A gearmotor that drives a thrust screw has to be fixed behind a carrier plate, in line with the screw. The same part keeps the screw's bearings in. Heights are in mm from the carrier's rear face.
1. The carrier has a boss 22 across and 1.8 high round the screw's axis, and two M4 threads at 15.5 to the left and right.
2. In the boss, a bearing's outer ring, 16 to 19 across, ends at 2.0 and must be held down; a shim in front of the bearings is peeled at assembly until the seated mount nips the ring by 0.02. The inner ring turns and must stay free.
3. The screw's head, 13 across, turns up to 8.5. A set screw on its top side, at 5, needs a key.
4. The gearmotor, 22 across, has its face at 12, a pilot 14 x 1.5, and four M2 threads on an 18 circle at 45 degrees.
5. Another gearmotor, 32 across, runs parallel, 28.5 below.
6. Thrust on the bearing is 1,315 N rearward. 60 a year.

Alignment comes first, so one piece carries both pilots: a 22 mm counterbore over the carrier's boss and a 14 mm bore for the gearmotor. It is milled from 6061-T6, 12 mm thick.

The counterbore is 2 mm deep. Its floor meets the bearing's outer ring while the boss stays 0.2 mm clear. A 15.5 mm room behind it clears the inner ring and the turning screw head, and ends at 9 mm.

That leaves a 3 mm web for the four M2 screws, whose heads go in from the front. They must be fitted before the mount goes onto the carrier.

The neighbouring gearmotor comes within 28.5 - 16 = 12.5 mm of the axis, so the body is 24 mm across and only two side ears reach out to the M4 screws. Each of these carries 1,315 / 2 = 658 N. A 4.5 mm hole in the top lets a key through to the set screw.

The part in build123d (millimetres):

```python
"""Motor mount. The carrier's rear face is at z = 100; +z points rearward, +y up, and the screw's axis is at x = y = 0."""

import math
from build123d import *

CLEAR = {2: 2.4, 3: 3.4, 4: 4.5, 5: 5.5, 6: 6.6}
CARRIER_END = 100
THRUST_BEARING = (10, 19, 5)
THRUST_Z = 92
THRUST_END = THRUST_Z + 2 * THRUST_BEARING[2]
SET_SCREW_Z = 105
MOUNT_END, MOUNT_D, MOUNT_EAR_D, MOUNT_EAR_X = 112, 24, 10, 15.5  # it seats flat on the carrier, and shuts the thrust bearings in
THRUST_BOSS_D = 22
SMALL = dict(d=22, head=31, motor=42, pilot=(14, 1.5), shaft=(6, 14), screw_r=9, screw=2, ratio=89)
SMALL_SCREW_SEAT_Z = 109


def level(z):
    return Plane.XY.offset(z)


def polar(r, angle):
    return r * math.cos(math.radians(angle)), r * math.sin(math.radians(angle))


def circle_of(r, count, start=0, y=0):
    return [(px, py + y) for px, py in (polar(r, start + k * 360 / count) for k in range(count))]


def holes_at(points, z, backward=False):
    return Locations(*[Location((x, y, z), (180 * backward, 0, 0)) for x, y in points])


def discs(points, d, z):
    with BuildSketch(level(z)) as sketch:
        with Locations(*points):
            Circle(d / 2)
    return sketch.sketch


SMALL_HOLES = circle_of(SMALL["screw_r"], 4, 45)
EARS = [(MOUNT_EAR_X, 0), (-MOUNT_EAR_X, 0)]


def mount_outline():
    lean = math.degrees(math.acos((MOUNT_D - MOUNT_EAR_D) / 2 / MOUNT_EAR_X))
    (ax, ay), (bx, by) = polar(MOUNT_D / 2, lean), polar(MOUNT_EAR_D / 2, lean)
    with BuildSketch() as sketch:
        with BuildLine():
            for s in (1, -1):
                Line((s * ax, -s * ay), (s * (MOUNT_EAR_X + bx), -s * by))
                ThreePointArc((s * (MOUNT_EAR_X + bx), -s * by), (s * (MOUNT_EAR_X + MOUNT_EAR_D / 2), 0), (s * (MOUNT_EAR_X + bx), s * by))
                Line((s * (MOUNT_EAR_X + bx), s * by), (s * ax, s * ay))
                ThreePointArc((s * ax, s * ay), (0, s * MOUNT_D / 2), (-s * ax, s * ay))
        make_face()
    return sketch.sketch


MOUNT_ROOM_D, SMALL_HEAD_BORE_D, KEY_HOLE_D = 15.5, 4.3, 4.5

with BuildPart() as part:
    thick = MOUNT_END - CARRIER_END
    extrude(mount_outline().moved(Location((0, 0, CARRIER_END))), thick, dir=(0, 0, 1))
    with holes_at([(0, 0)], CARRIER_END, backward=True):
        CounterBoreHole(SMALL["pilot"][0] / 2, THRUST_BOSS_D / 2, THRUST_END - CARRIER_END, thick)
    extrude(discs([(0, 0)], MOUNT_ROOM_D, CARRIER_END), SMALL_SCREW_SEAT_Z - CARRIER_END, mode=Mode.SUBTRACT)
    with holes_at(SMALL_HOLES, CARRIER_END, backward=True):
        CounterBoreHole(CLEAR[2] / 2, SMALL_HEAD_BORE_D / 2, SMALL_SCREW_SEAT_Z - CARRIER_END, thick)
    extrude(discs(EARS, CLEAR[4], CARRIER_END), thick, mode=Mode.SUBTRACT)
    with Locations(Location((0, MOUNT_D / 2, SET_SCREW_Z), (-90, 0, 0))):
        Hole(KEY_HOLE_D / 2, MOUNT_D / 2)

result = part.part
```
